Body for a worm gearbox with a flanged motor. Datum: output axis at the cover joint; x along the motor, y up, z toward the cover, mm.

- Output: 32 × 9 bearing at z −31 to −22; 26 × 7 seal at z −41 to −34.
- Worm wheel: 89.5 across, z −20 to −6.
- Worm axis: y 52, z −13. Bearing 28 × 8 at x −58 to −50, kept by a plate on two M3 at radius 28; bush 12 × 8 at x 22 to 30; beyond it a 10 mm core plug at x 31.5 to 35 closes the bore.
- Motor: face at x −55, mouth 68.4, M4 at (31, 31) and (−31, −31) from its axis.
- Mounting: three 11 mm spacers, each with a 7.95 pilot 2.5 long and an M6 through it, at z −59, radius 45, at 30°, 150°, 270°.
- Filter board, 45 × 12, above the worm; the motor's leads reach it through an 8 mm bush at y 74.5, z −5.5.
- Cover: seven M4 screws and two 3 mm pins.

Output torque 17 N m; worm thrust 395 N either way. Grease inside, disinfectant outside. 3,000 yearly.

Two crossed axes, a motor face and three feet must stay true to each other, so they belong in one piece. At 3,000 a year that is a die casting in aluminium A380, with the seats machined afterwards.

The gear room is 47 mm in radius and 22 mm deep, which clears the 44.75 mm wheel. Its floor is 3 mm thick and its side wall 5 mm at the joint. The worm's channel and the board's pocket open to the same side, so one core forms all three. Slides form the motor's bore and the far bush's block.

Outside walls have 1.5° of draft, the main core 2°. The bearing and seal seats carry 0.26 to 0.48 mm of stock a side, the far bush's seat about 2.4 mm. A 68.36 mm spigot, 14 mm long, centres the motor.

Three legs reach the mounting face, cored from inside and tied to the hub by ribs. At 17 N m each takes 17 / (3 × 0.045) = 126 N. Their 8 mm pilot bores have only 0.25 mm chamfers, to keep seat area under the spacers.

The part in FreeCAD (millimetres):

```python
"""Gear housing."""

import math
import FreeCAD as App
import Part
from FreeCAD import Vector

PILOT_HOLE = 8
B6002 = (15, 32, 9)
B6001 = (12, 28, 8)
CASE_R = 52
CASE_DEEP = 25
ROOM_R = 47
ROOM_DEEP = 22
DRAFT, CORE_DRAFT = 1.5, 2
WORM_Y, WORM_Z = 52, -13
HEAD = (-45, 24, 30, 88)  # the flat head over the worm: left, right, bottom, top
HEAD_DEEP, TUNNEL_R, CHANNEL_R, CHANNEL = 16, 15.5, 12.5, (-42, 21)
POCKET, POCKET_DEEP = (-42, 20.5, 67.5, 84.5), 13  # for the filter board
BLOCK_R, BLOCK_TOP, BLOCK_END, BLOCK_BORE = 8, -3, 45, 10
FLANGE_R, FLANGE_BACK, FLANGE_FACE, FLANGE_SCREW = 38.5, -48, -55, 31
DOME_R, DOME_AT, DOME_H = 8, (49, 12), 2.6
FLANGE_RIB_Y, FLANGE_RIB_T, FLANGE_RIB_TOP, FLANGE_PIP_R = 63, 1.6, 25, 1.8
SPIGOT_R, SPIGOT_END, RECESS_R, RECESS_FLOOR, NOSE_R, NOSE_END, WORM_PASS = 34.18, -69, 31.5, -51, 17, -58, 23.5
FORK_SCREW_R, WIRE_HOLE, WIRE_HOLE_D = 28, (74.5, -5.5), 8
SCREW_R, LUG_D, LUG_DEEP, DOWEL_LUG_DEEP, DOWEL_D = 54.5, 10, 11.5, 9.5, 3
LEG_R, LEG_ANGLES, LEG_END, LEG_TIP_R, LEG_ROOT = 45, (30, 150, 270), -59, 7, (41.5, 11.5)
LEG_LEAD = 0.25  # a small chamfer in the leg and a square shoulder on the spacer leave the casting a seat that bears the screw's preload
GUSSETS, GUSSET_CORE = [(17, 24.5, 34), (22, 33, HEAD_DEEP)], (-47.6, -43.6, 26, 33)  # tie the flange to the case and a leg
HUB_R, HUB_END, SEAL = 19.5, -41, (15, 26, 7)
BOARD_AT = (-18.5, WIRE_HOLE[0])
BOARD_Z = -8.5
BOARD_HOLES = [(5.5, 0), (18.5, 0)]
STOCK = 0.48  # on faces that are machined after casting
FRONT_BUSH = (8, 12, 8)
FRONT_BUSH_X = 22
UP = Vector(0, 0, 1)
DOWN = Vector(0, 0, -1)
XY = App.Placement()
XZ = App.Placement(Vector(0, 0, 0), App.Rotation(Vector(1, 0, 0), 90))
YZ = App.Placement(Vector(0, 0, 0), App.Rotation(Vector(0, 1, 0), Vector(0, 0, 1), Vector(1, 0, 0)))


def polar(r, angle):
    return r * math.cos(math.radians(angle)), r * math.sin(math.radians(angle))


def bisector(corners, i):
    """The direction into a corner, and half the corner's angle."""
    here = Vector(*corners[i][0], 0)
    a = (Vector(*corners[i - 1][0], 0) - here).normalize()
    b = (Vector(*corners[(i + 1) % len(corners)][0], 0) - here).normalize()
    return a, b, (a + b).normalize(), a.getAngle(b) / 2


def outline(corners, height=0, plane=XY):
    """A closed outline from (point, radius) corners."""
    spans = []
    for i, (point, radius) in enumerate(corners):
        here = Vector(*point, height)
        span = [here]
        if radius:
            a, b, inward, half = bisector(corners, i)
            reach = radius / math.tan(half)
            span = [here + a * reach, here + inward * (radius / math.sin(half) - radius), here + b * reach]
        spans.append([plane.multVec(p) for p in span])
    edges = []
    for i, span in enumerate(spans):
        if len(span) == 3:
            edges.append(Part.Arc(*span).toShape())
        following = spans[(i + 1) % len(spans)][0]
        if span[-1].distanceToPoint(following) > 1e-6:
            edges.append(Part.LineSegment(span[-1], following).toShape())
    return Part.Wire(edges)


def box_outline(left, right, bottom, top, r):
    return [(p, r) for p in ((left, bottom), (right, bottom), (right, top), (left, top))]


def drafted(corners, amount, taper, height=0, plane=XY):
    """A convex outline extruded with draft; a negative taper widens it."""
    inset = abs(amount) * math.tan(math.radians(taper))
    end = []
    for i, (point, radius) in enumerate(corners):
        _, _, inward, half = bisector(corners, i)
        moved = Vector(*point, 0) + inward * (inset / math.sin(half))
        end.append(((moved.x, moved.y), radius - inset if radius else 0))
    return Part.makeLoft([outline(corners, height, plane), outline(end, height + amount, plane)], True, True)


def drafted_disc(r, deep, taper, at=(0, 0), height=0):
    return Part.makeCone(r, r - deep * math.tan(math.radians(taper)), deep, Vector(*at, height), DOWN)


def turned(corners):
    return Part.Face(outline(corners, 0, XZ)).revolve(Vector(0, 0, 0), UP, 360)


DOWEL_ANGLES = {184: 194.5, 325: 315}  # each beside a screw
COVER_SCREWS = [*(polar(SCREW_R, a) for a in (29.5, 139, 264, *DOWEL_ANGLES.values())), (-37.5, 86), (19, 83)]
DOWELS = [polar(SCREW_R, a) for a in DOWEL_ANGLES]
LEGS = [polar(LEG_R, a) for a in LEG_ANGLES]
CAN_SCREWS = [(FLANGE_SCREW, FLANGE_SCREW), (-FLANGE_SCREW, -FLANGE_SCREW)]
MOTOR_PLANE = App.Placement(Vector(0, WORM_Y, WORM_Z), App.Rotation(Vector(0, -1, 0), Vector(0, 0, -1), Vector(1, 0, 0)))  # the motor's frame, in the gear housing


def on_motor(shape):
    return shape.transformed(MOTOR_PLANE.toMatrix())


def motor_flange():
    return [((x, y), FLANGE_R - FLANGE_SCREW if x == y else FLANGE_R - 0.5) for x, y in ((FLANGE_R, FLANGE_R), (-FLANGE_R, FLANGE_R), (-FLANGE_R, -FLANGE_R), (FLANGE_R, -FLANGE_R))]


def behind_flange():
    """All that lies on the motor's side of the flange's drafted back."""
    lean = FLANGE_BACK - 80 * math.tan(math.radians(1))
    wedge = outline([(p, 0) for p in ((FLANGE_BACK, 0), (lean, 80), (-100, 80), (-100, -80), (lean, -80))], -8, XZ)
    return Part.Face(wedge).extrude(Vector(0, 110, 0))


def cast_seat(d, mouth, floor):
    """A bearing seat as cast: a lead-in, then a drafted wall with stock for the boring head."""
    return [(d / 2 + 0.5, mouth), (d / 2 - 0.26, mouth + math.copysign(0.76, floor - mouth)), (d / 2 - STOCK, floor)]


def housing_rooms():
    """What the core on the cover's side leaves hollow."""
    lean = math.tan(math.radians(CORE_DRAFT))
    r = CHANNEL_R - 0.5
    x = CHANNEL[0]
    left, low, right = Vector(x, WORM_Y - r, WORM_Z), Vector(x, WORM_Y, WORM_Z - r), Vector(x, WORM_Y + r, WORM_Z)
    top = r - lean * WORM_Z
    walls = Part.makePolygon([right, Vector(x, WORM_Y + top, 0), Vector(x, WORM_Y - top, 0), left])
    channel = Part.Face(Part.Wire([Part.Arc(left, low, right).toShape(), *walls.Edges])).extrude(Vector(CHANNEL[1] - CHANNEL[0], 0, 0))
    channel = channel.common(drafted(box_outline(*CHANNEL, WORM_Y - 20, WORM_Y + 20, 0), -30, CORE_DRAFT))

    pocket = drafted(box_outline(*POCKET, 2), -POCKET_DEEP, CORE_DRAFT)
    for at in COVER_SCREWS[-2:]:
        pocket = pocket.cut(Part.makeCone(LUG_D / 2 - 0.2, LUG_D / 2 + POCKET_DEEP * lean - 0.2, POCKET_DEEP, Vector(*at, 0), DOWN))
    x, y = COVER_SCREWS[-2]
    pocket = pocket.cut(drafted(box_outline(POCKET[0] - 1, x, y - LUG_D / 2 + 0.5, y, 0), -POCKET_DEEP, -CORE_DRAFT))  # ties the boss to the wall
    for x, y in BOARD_HOLES:
        pocket = pocket.cut(Part.makeCone(3.7, 3.9, POCKET_DEEP + BOARD_Z, Vector(BOARD_AT[0] + x, BOARD_AT[1] + y, BOARD_Z), DOWN))

    steps = [*cast_seat(B6002[1], -ROOM_DEEP, -ROOM_DEEP - B6002[2]), *cast_seat(SEAL[1], -ROOM_DEEP - B6002[2], HUB_END + 1), (0, HUB_END + 1)]
    rooms = turned([((0, 0), 0), ((ROOM_R, 0), 0), ((ROOM_R - ROOM_DEEP * lean, -ROOM_DEEP), 1), *((p, 0) for p in steps)])
    rooms = rooms.fuse(channel).fuse(pocket)
    for a in LEG_ANGLES:
        rooms = rooms.fuse(Part.makeCone(4.2, 3.2, 13.5, Vector(*polar(LEG_ROOT[0] - 0.6, a), -ROOM_DEEP), DOWN))  # cores the legs out
    for at in COVER_SCREWS:
        rooms = rooms.fuse(Part.makeCone(1.4, 1.25, 7, Vector(*at, 0), DOWN))
    return rooms.removeSplitter()


def housing_bore():
    """What the slide on the motor's side leaves hollow."""
    floor = NOSE_END + B6001[2]
    bore = turned([(p, 0) for p in ((0, SPIGOT_END), (RECESS_R + 0.6, SPIGOT_END), (RECESS_R, RECESS_FLOOR), (NOSE_R + 0.3, RECESS_FLOOR), (NOSE_R, NOSE_END),
                                    *cast_seat(B6001[1], NOSE_END, floor), (WORM_PASS / 2, floor), (WORM_PASS / 2 - 0.3, CHANNEL[0] + 2), (0, CHANNEL[0] + 2))])
    for x in (FORK_SCREW_R + 0.5, -FORK_SCREW_R - 0.5):
        bore = bore.cut(Part.makeCone(3.9, 4.1, RECESS_FLOOR - NOSE_END, Vector(x, 0, NOSE_END)))  # bosses for the plate that keeps the worm's bearing
    return on_motor(bore)


def block_core():
    return on_motor(Part.makeCone(4, 3.4, BLOCK_END - CHANNEL[1] + 2, Vector(0, 0, BLOCK_END), DOWN))


def gusset_core():
    return drafted(box_outline(*GUSSET_CORE, 1.9), LEG_END, -1.2, -4)


def housing_casting():
    flange = drafted(motor_flange(), FLANGE_FACE - FLANGE_BACK, DRAFT, FLANGE_BACK, MOTOR_PLANE)
    flange = flange.common(behind_flange())
    flange = flange.fuse(on_motor(drafted_disc(SPIGOT_R + STOCK, FLANGE_FACE - SPIGOT_END, DRAFT / 2, height=FLANGE_FACE)))

    head_outline = box_outline(FLANGE_BACK - 4, *HEAD[1:], 4)
    tunnel = Part.makeCylinder(TUNNEL_R, 120, Vector(-60, WORM_Y, WORM_Z), Vector(1, 0, 0))
    head = drafted(head_outline, -HEAD_DEEP, DRAFT).fuse(tunnel.common(drafted(head_outline, -30, DRAFT)))

    y, z = DOME_AT
    dome = Part.Face(outline([((y - DOME_R - 0.5, -1), 0), ((y + DOME_R + 0.5, -1), 0), ((y + DOME_R, z + DOME_R), DOME_R - 0.2), ((y - DOME_R, z + DOME_R), DOME_R - 0.2)], FLANGE_BACK - 2, YZ))
    dome = dome.extrude(Vector(DOME_H + 2, 0, 0))
    dome = dome.common(drafted(box_outline(-70, FLANGE_BACK + DOME_H, 30, 70, 0), 30, DRAFT, -1))

    # on the flange's back, with an ejector's pip
    half = FLANGE_RIB_T / 2 + 0.45
    rib = drafted(box_outline(FLANGE_BACK - 2, FLANGE_BACK + DOME_H, FLANGE_RIB_Y - half, FLANGE_RIB_Y + half, 0), FLANGE_RIB_TOP, 1, -1)
    rib = rib.fuse(Part.makeCone(FLANGE_PIP_R + 0.5, FLANGE_PIP_R, FLANGE_RIB_TOP + 1, Vector(FLANGE_BACK - 0.8, FLANGE_RIB_Y, -1)))

    housing = turned([((0, 0), 0), ((CASE_R, 0), 0), ((CASE_R - CASE_DEEP * math.tan(math.radians(DRAFT)), -CASE_DEEP), 3), ((0, -CASE_DEEP), 0)])
    parts = [drafted_disc(HUB_R, -HUB_END - CASE_DEEP, DRAFT, height=-CASE_DEEP), head, flange, dome, rib]
    webs = [polar(SCREW_R - 1.5, (a + b) / 2) for a, b in DOWEL_ANGLES.items()]
    for k, at in enumerate(COVER_SCREWS + DOWELS + webs):
        parts.append(drafted_disc(LUG_D / 2, LUG_DEEP if k < len(COVER_SCREWS) else DOWEL_LUG_DEEP, DRAFT, at))
    for bottom, top, deep in GUSSETS:
        parts.append(drafted(box_outline(FLANGE_BACK - 4, -40, bottom, top, 0), -deep, DRAFT))
    for angle in LEG_ANGLES:
        root = Part.makeCircle(LEG_ROOT[1], Vector(*polar(LEG_ROOT[0], angle), 0))
        tip = Part.makeCircle(LEG_TIP_R, Vector(*polar(LEG_R, angle), LEG_END - STOCK))
        parts.append(Part.makeLoft([Part.Wire([root]), Part.Wire([tip])], True))
        leg_rib = drafted(box_outline(HUB_R - 2, LEG_R - 6, -1.7, 1.7, 0), -14, DRAFT, 1 - CASE_DEEP)
        parts.append(leg_rib.rotated(Vector(0, 0, 0), UP, angle))
    nose = [((WORM_Y - BLOCK_R, BLOCK_TOP), 1), ((WORM_Y - BLOCK_R, WORM_Z - BLOCK_R), BLOCK_R - 0.5), ((WORM_Y + BLOCK_R, WORM_Z - BLOCK_R), BLOCK_R - 0.5), ((WORM_Y + BLOCK_R, BLOCK_TOP), 1)]
    parts.append(drafted(nose, CHANNEL[1] - BLOCK_END, -1, BLOCK_END, YZ))
    for part in parts:
        housing = housing.fuse(part)
    housing = housing.removeSplitter()

    hollows = [housing_rooms(), housing_bore(), block_core()]
    for at in LEGS:
        hollows.append(Part.makeCone(2.3, 1.9, 19, Vector(*at, LEG_END - STOCK)))
    hollows.append(Part.makeCone(SEAL[1] / 2 + 0.5, SEAL[1] / 2 - STOCK, 1, Vector(0, 0, HUB_END)))  # leads the seal in
    for hollow in hollows:
        housing = housing.cut(hollow)
    return housing


LEG_TAPPED, LEG_BORED, COVER_TAPPED, FLANGE_TAPPED, FORK_TAPPED, DOWEL_DEEP, PILOT_D, PILOT_DEEP = 19, 3, 8, 7, 6.5, 7, 2.3, 5.6
WIRE_HOLE_END, BUSH_DRILLED = POCKET[0] + 0.8, FRONT_BUSH_X + FRONT_BUSH[2] + 0.6

housing = housing_casting()

cuts = [Part.makeBox(2 * CASE_R + 10, 2 * CASE_R + 10, 2, Vector(-CASE_R - 5, -CASE_R - 5, LEG_END - 2))]
for at in LEGS:
    foot = Vector(*at, LEG_END)
    cuts.append(Part.makeCylinder(3, LEG_TAPPED, foot))  # M6
    cuts.append(Part.makeCylinder(PILOT_HOLE / 2, LEG_BORED, foot))
    cuts.append(Part.makeCone(PILOT_HOLE / 2 + LEG_LEAD, PILOT_HOLE / 2, LEG_LEAD, foot))
cuts.append(Part.makeCylinder(B6002[1] / 2, B6002[2], Vector(0, 0, -ROOM_DEEP), DOWN))
cuts.append(Part.makeCylinder(SEAL[1] / 2, -HUB_END - ROOM_DEEP, Vector(0, 0, -ROOM_DEEP), DOWN))
for at in COVER_SCREWS:
    cuts.append(Part.makeCylinder(2, COVER_TAPPED, Vector(*at, 0), DOWN))  # M4
for at in DOWELS:
    cuts.append(Part.makeCylinder(DOWEL_D / 2, DOWEL_DEEP, Vector(*at, 0), DOWN))
for x, y in BOARD_HOLES:
    cuts.append(Part.makeCylinder(PILOT_D / 2, PILOT_DEEP, Vector(BOARD_AT[0] + x, BOARD_AT[1] + y, BOARD_Z), DOWN))
cuts.append(Part.makeCylinder(WIRE_HOLE_D / 2, WIRE_HOLE_END - FLANGE_FACE, Vector(FLANGE_FACE, *WIRE_HOLE), Vector(1, 0, 0)))

spigot_end = Vector(0, 0, SPIGOT_END)
spigot_long = FLANGE_FACE - SPIGOT_END
motor_cuts = [Part.makeCylinder(SPIGOT_R + 2, spigot_long, spigot_end).cut(Part.makeCylinder(SPIGOT_R, spigot_long, spigot_end))]
for at in CAN_SCREWS:
    motor_cuts.append(Part.makeCylinder(2, FLANGE_TAPPED, Vector(*at, FLANGE_FACE)))  # M4
motor_cuts.append(Part.makeCylinder(B6001[1] / 2, B6001[2], Vector(0, 0, NOSE_END)))
for x in (FORK_SCREW_R, -FORK_SCREW_R):
    motor_cuts.append(Part.makeCylinder(1.5, FORK_TAPPED, Vector(x, 0, NOSE_END)))  # M3
bush_start = Vector(0, 0, CHANNEL[1] - 2)
motor_cuts.append(Part.makeCylinder(FRONT_BUSH[1] / 2, FRONT_BUSH_X + FRONT_BUSH[2] - CHANNEL[1] + 2, bush_start))
motor_cuts.append(Part.makeCylinder(FRONT_BUSH[1] / 2 - 0.1, BUSH_DRILLED - CHANNEL[1] + 2, bush_start))
block_end = Vector(0, 0, BLOCK_END)
motor_cuts.append(Part.makeCylinder(BLOCK_BORE / 2, BLOCK_END - FRONT_BUSH_X, block_end, DOWN))
motor_cuts.append(Part.makeCone(BLOCK_BORE / 2 + 0.5, BLOCK_BORE / 2, 0.5, block_end, DOWN))

for tool in cuts + [on_motor(shape) for shape in motor_cuts]:
    housing = housing.cut(tool)

result = housing.removeSplitter().cut(gusset_core())
Part.show(result)
```
